- Holds a drone's thin ASA belly shell up to the frame, with no screw showing outside.
- Datum: inner face of the belly's flat floor, z = 0. The floor is 1.3 mm thick and must not be pierced.
- The frame plate's underside is at z = 33.7. Above each post it has a 3.4 mm hole, through which an M3 screw comes down and reaches 4.5 mm below the plate.
- The belly comes off for service, so the thread must stand repeated use.
- Load: a foam seal round the rim, about 5,000 mm² at up to 30 kPa, pushes the belly away with 150 N; that is 25 N of pull a post.
- Damp, up to 40 °C.
- Yearly need: 360.

With no hole allowed in the floor, the post has to be bonded, and ASA on ASA gives the adhesive the same plastic on both sides. A 10 mm rod offers 78 mm² of foot, so 25 N pulls at only 0.3 MPa.

The length is 33.7 mm, exactly the distance from floor to plate, so the post also sets the belly's height. It is turned from rod and parted off.

A thread cut in ASA would wear with repeated service. The top therefore has a 4 mm hole, 8 mm deep, for a heat-set M3 insert 6 mm long. The spare 2 mm takes displaced plastic. The wall round the insert is 3 mm. A 0.3 mm chamfer breaks the top edge.

The model, in CadQuery:

```python
"""Belly post."""

import cadquery as cq

LEAD_IN = 0.3
SHEET = 1.5
CLAMP_H = 21.5
LOWER_Z = -CLAMP_H - SHEET
SHELL_WALL = 1.3
BELLY_Z = -58
BELLY_POST_D, BELLY_POST_L = 10, LOWER_Z - BELLY_Z - SHELL_WALL
INSERT_D = 4
INSERT_HOLE_L = 8

result = (
    cq.Workplane("XY")
    .circle(BELLY_POST_D / 2)
    .extrude(BELLY_POST_L)
    .faces(">Z")
    .edges()
    .chamfer(LEAD_IN)
    .faces(">Z")
    .workplane()
    .hole(INSERT_D, INSERT_HOLE_L)
)
```
